A floor robot charges through two metal pads on its underside; this is one of them (120,000 a year).

When the robot is parked, a sprung contact with a 2 mm flat tip presses up on the pad with 1.5 N and passes 1.5 A at 19 V. Take the contact's axis as datum, y forward, z 0 at the plastic underside. Parking may be off by 6 mm sideways and by 7 mm too far forward. On the way in, the contact slides along the pad from the front.

The chassis floor is 3 mm thick. Two slots, 4.4 mm wide across the robot and 1.2 mm long, go through it at y 38.3 and y -11.8. A lead is soldered on inside, at the front. The pad gets floor dust and damp mopped floors, and should need no screws.

The pad needs a hard, clean surface and a cheap way to hold on. Mild steel strip, 0.38 mm thick, is stamped and nickel plated. The nickel keeps the contact face from rusting and takes solder.

The face is 16 mm wide. With a 2 mm tip that allows 7 mm to each side. It runs from 9.5 mm behind the contact's axis to 36 mm ahead, so the contact is on metal for the last stretch of parking and stays there if the robot rolls 7 mm too far.

A 4 mm wide tab at each end is bent up in the press, goes through its slot and is folded over inside the chassis. That clamps the pad flat to the floor without screws. Both tabs fold forward, so the front one points away from the pad and is free for the lead.

The model, in OpenSCAD:

```openscad
// Charging pad. Its two tabs go up through the floor and are folded over; the front one takes the lead.
//
// The origin lies midway between the tabs, 13.25 ahead of the contact's axis, with z 0 at the plastic underside. PAD_FROM and PAD_TO count from a line 2 behind that axis.

$fn = 96;

FLOOR_WALL = 3;
PAD_W = 16;
PAD_FROM = -10;
PAD_TO = 40.5;
PAD_T = 0.38;
PAD_TAB = 4;

t = PAD_T;
r = 0.4;  // inside of the bends
half = (PAD_TO - PAD_FROM) / 2;
tab = 4;
top = FLOOR_WALL;

// Centres of the bends, in y and z
rear_fold = [t + r - half, top - r];
rear_foot = [t + r - half, r];
front_foot = [half - t - r, r];
front_fold = [half + r, top - r];

// Points of an arc about c, from angle a to angle b
function arc(c, r, a, b, n = $fn / 4) =
    [for (i = [0:n]) let (w = a + (b - a) * i / n) c + r * [cos(w), sin(w)]];

module oblong(w, h, r) {
    offset(r = r) square([w - 2 * r, h - 2 * r], center = true);
}

// The folded strip from the side, in y and z
module strip() {
    polygon(concat(
        [[tab - half, top]],
        arc(rear_fold, r, 90, 180),
        arc(rear_foot, r, 180, 270),
        arc(front_foot, r, 270, 360),
        arc(front_fold, r + t, 180, 90),
        [[half + tab - t, top + t], [half + tab - t, top]],
        arc(front_fold, r, 90, 180),
        arc(front_foot, r + t, 360, 270),
        arc(rear_foot, r + t, 270, 180),
        arc(rear_fold, r + t, 180, 90),
        [[tab - half, top + t]]
    ));
}

union() {
    rotate([90, 0, 90])
        linear_extrude(PAD_TAB, center = true)
            strip();
    translate([0, 0, -t])
        linear_extrude(t)
            oblong(PAD_W, 2 * half - 5, 2);
}
```
